A rubber track on a slope mower runs round free-turning end wheels, four to a machine and 2,000 a year, in mud, grit and water. From the wheel's centre, the track bears at 70 mm radius, and its guide horns leave a channel 28 mm wide at that radius and reach in to 50 mm radius; the wheel turns on two sealed 6204 bearings (20 × 47 × 14 mm) set 16 mm apart on a fixed axle, between walls 77 mm apart, and must hold the bearings endways. The worst load is 1,700 N radially and 1,200 N sideways at the rim.

Cut from solid 140 mm bar, the blank would weigh 6.8 kg for a wheel of about 2.3 kg. At 2,000 a year a sand casting is the better start. Cast steel takes knocks from stones, and the sides have 5 degrees of draft.

The rim is 24 mm wide, 2 mm clear of the horns on each side. Inside it a 16 mm web leaves room for the horn tips. The hub is 56 mm long and about 58 mm across, well inside the horns' 50 mm radius.

Sideways load decides the hub: 1,200 N × 70 mm over bearing centres 30 mm apart is 2,800 N on each bearing. Half the radial load brings the worse one to 3,650 N, inside a 6204's static rating of about 6,500 N. Both seats are one straight bore, turned in one setting to 47 P7, tight because the outer rings turn. A circlip groove at each end holds the bearings in. Zinc plating follows, with the bore plugged: 8 µm of zinc on its wall would narrow it by 16 µm, and P7 is only 25 µm wide.

CAD program (build123d, mm):

```python
"""Idler."""

import math
from build123d import *

SIDES = (-1, 1)  # left, right
IDLER_R = 70
RIM_W = 24
RIM_T = 11
WEB_T = 16
WHEEL_HUB_R = 29
WHEEL_HUB_W = 56
BEARING, BEARING_GAP, CIRCLIP = (20, 47, 14), 16, (49.5, 1.75, 1.85)  # 6204; DIN 472 groove, ring, groove width
WHEEL_BORE = BEARING[1] - 0.02


def outline(*corners):
    """A face through corners (x, y) or (x, y, radius); ("arc", x, y) is a point on an arc between its neighbours."""
    edges = []
    for k, corner in enumerate(corners):
        ahead = corners[(k + 1) % len(corners)]
        if corner[0] == "arc":
            edges.append(Edge.make_three_point_arc(corners[k - 1][:2], corner[1:], ahead[:2]))
        elif ahead[0] != "arc":
            edges.append(Edge.make_line(corner[:2], ahead[:2]))
    face = Face(Wire(edges))
    rounded = [c for c in corners if c[0] != "arc" and len(c) > 2]
    for radius in sorted({c[2] for c in rounded}):
        face = face.fillet_2d(radius, [v for v in face.vertices() if any(c[2] == radius and math.dist(c[:2], (v.X, v.Y)) < 1e-4 for c in rounded)])
    return face if face.normal_at().Z > 0 else -face


def wheel_section(radius, stock=0):
    """Half the section (r, z) from hub face to rim, with 5 degrees of draft; stock stands on the faces that are turned."""
    draft, hub, rim, web = math.tan(math.radians(5)), WHEEL_HUB_W / 2 + stock, RIM_W / 2, WEB_T / 2
    return [(WHEEL_HUB_R - stock * draft, hub), (WHEEL_HUB_R + (hub - stock - web) * draft, web, 3), (radius - RIM_T - (rim - web) * draft, web, 3), (radius - RIM_T, rim)]


radius = IDLER_R

half, seat = wheel_section(radius), BEARING_GAP / 2 + BEARING[2]
with BuildPart() as cast:
    with BuildSketch(Plane.XZ):
        upper = [(WHEEL_BORE / 2, WHEEL_HUB_W / 2 - 0.8), (WHEEL_BORE / 2 + 0.8, WHEEL_HUB_W / 2), *half, (radius - 1, RIM_W / 2), (radius, RIM_W / 2 - 1)]
        add(outline(*upper, *[(p[0], -p[1], *p[2:]) for p in upper[::-1]]))
    revolve(axis=Axis.Z)
    with Locations(*[(0, 0, end * (seat + CIRCLIP[2] / 2)) for end in SIDES]):
        Cylinder(CIRCLIP[0] / 2, CIRCLIP[2], mode=Mode.SUBTRACT)

result = cast.part
```
